A stepper motor turns the vertical shaft of two air flaps through 90 degrees, and this part joins the two shafts, carries the flap shaft's weight of about 1.5 N and gives the drive its "shut" position. Measured up from the motor's face, the 5 mm motor shaft ends at 18 mm and has a flat 2 mm from its axis; the 6 mm flap shaft starts at 18.5 mm, with a flat 1.5 mm from its axis up to 30 mm, and both flats face the rear when shut. A fixed tab behind the axis, 20.5 to 22 mm out, 1.5 to 17 mm to the right and up to 18 mm high, must be struck with up to 0.25 N m; the room is 60 mm across, from 2 to 37 mm high, and 2,000 are needed a year.

The two shafts are almost end to end, so a plain sleeve does the job. It is turned from 14 mm aluminium bar, 24 mm long, with both bores made in one line.

The lower bore is 5 mm and the upper one 6.1 mm. They meet in a step at 12.5 mm, on which the flap shaft stands, so its weight needs no collar.

Two M3 holes, 6 and 19 mm up, take set screws onto the flats. Both are drilled from the same side, because both flats face the rear. The lower screw can be a long one: 20 mm from the motor's flat, it reaches 22 mm out and strikes the tab, which saves a separate arm. There 0.25 N m becomes about 12 N. The thread that holds this screw is 4.5 mm long, nine turns, since the wall is thickest round the smaller bore.

The part in OpenSCAD (millimetres):

```openscad
// Flap coupling. Its lower end is at z = 0, 6 mm above the motor's face; the rear is +y.

$fn = 96;

edge = 0.3;
coupling_d = 14;
coupling_end = 24;
fit_d = 5;      // finished seat
fit_end = 12.5;
bore_d = 6.1;
coupling_screws = [6, 19];
screw_d = 3;
screw_length = 8;

// Cylinders from these points towards the rear
module holes(points, d, length) {
    for (p = points)
        translate(p) rotate([-90, 0, 0]) cylinder(d = d, h = length);
}

module turning() {
    // The outside as (radius, z), with its edges broken
    contour = [
        [coupling_d / 2 - edge, 0],
        [coupling_d / 2, edge],
        [coupling_d / 2, coupling_end - edge],
        [coupling_d / 2 - edge, coupling_end]
    ];
    bore = [
        [bore_d / 2, coupling_end],
        [bore_d / 2, fit_end],
        [fit_d / 2, fit_end],
        [fit_d / 2, 0]
    ];
    rotate_extrude() polygon(concat(contour, bore));
}

module coupling() {
    difference() {
        turning();
        holes([for (z = coupling_screws) [0, 0, z]], screw_d, screw_length);
    }
}

coupling();
```
